When the carriage of a ball guide is pulled out of its rail, the balls must not fall out. This part keeps two rows in place on one flank. It carries only the balls' weight. Heights are measured outward from the flank, widths from the line midway between the rows.

- Balls: 3 mm, centres at height 0.2 and ±2.8 wide. They roll freely past at 50 mm/s, in grease.
- The flank's surface beside each row ends at ±4.4, height 0.
- Between the rows the flank has a slot 1 mm wide and 1 mm deep.
- The rail's wall has a relief 6.5 wide, with its floor at height 2.4.
- End caps stand 50 mm apart. A finger on each, 1.5 wide, reaches 1.5 mm inward at heights 1.25 to 2.25.
- 2,000 a year.

The only free space is the relief in the wall, so the retainer is a small rail between the rows, with a lip reaching over each. Acetal slides well on steel balls and keeps its size in grease; moulding gives this fine section directly.

It is 5.6 mm wide and 2.25 high, 0.15 mm short of the relief's floor. Two hollows of 1.62 mm radius leave the balls 0.12 mm of play. The lips end over the balls' middles. From there to the flank's edge is 2.4 mm, too narrow for a 3 mm ball.

A tongue 1.04 mm wide presses into the 1 mm slot and keeps the retainer straight along its length. At both ends a notch 1.6 wide, 1.05 deep and 1.5 long lies under a cap's finger, so the retainer cannot lift out.

Its length is 49.2 mm. The 0.8 mm of end room takes the stub of the moulding gate.

The model, in build123d:

```python
"""Ball retainer. Its lips keep both rows in the carriage when that is out of the rail. It lies on its back: z = 0 is its outer face, at height 2.25,
and z runs toward the flank, whose slot takes the tongue. ROW_Y and RECESS_Y are measured from the carriage's middle; the flank lies at BODY_W / 2."""

from build123d import *

EDGE = 0.3
PRESS = 0.04  # interference of small press fits
ROW_Y = 17.3
ROW_PITCH = 5.6
ROWS = (-ROW_PITCH / 2, ROW_PITCH / 2)
RECESS_Y = 19.5
RECESS_GAP = 0.15
TONGUE_W, TONGUE_DEEP = 1, 1
RETAINER_R = 1.62  # its lips end over the balls' middles, and leave a mouth of 2.4 to the body
FINGER_W, FINGER_T, FINGER_L, FINGER_PLAY = 1.5, 1, 1.5, 0.05  # on each cap, over the retainer's end
GUIDE_L = 50
BODY_W = 34.2
RETAINER_L = GUIDE_L - 0.8
SCOOP_Y = RECESS_Y - RECESS_GAP
RETAINER_T = SCOOP_Y - BODY_W / 2
UP = (Align.CENTER, Align.CENTER, Align.MIN)


def mirrored(half):
    """A whole outline from its right half."""
    return [*half, *[(-u, v) for u, v in reversed(half)]]


def ball_retainer_outside():
    tongue, tip = (TONGUE_W + PRESS) / 2, RETAINER_T + TONGUE_DEEP - 0.1
    with BuildPart() as outside:
        with BuildSketch(Plane.YZ):
            Rectangle(ROW_PITCH, RETAINER_T, align=(Align.CENTER, Align.MIN))
            with Locations(*[(row, SCOOP_Y - ROW_Y) for row in ROWS]):
                Circle(RETAINER_R, mode=Mode.SUBTRACT)
            Polygon(*mirrored([(tongue, RETAINER_T), (tongue, tip - EDGE), (tongue - 0.1, tip)]), align=None)
        extrude(amount=RETAINER_L / 2, both=True)
    return outside.part


outside = ball_retainer_outside()
with BuildPart() as retainer:
    add(outside)
    with GridLocations(RETAINER_L, 0, 2, 1):  # notches for the caps' fingers
        Box(2 * FINGER_L, FINGER_W + 2 * FINGER_PLAY, FINGER_T + FINGER_PLAY, align=UP, mode=Mode.SUBTRACT)

result = retainer.part
```
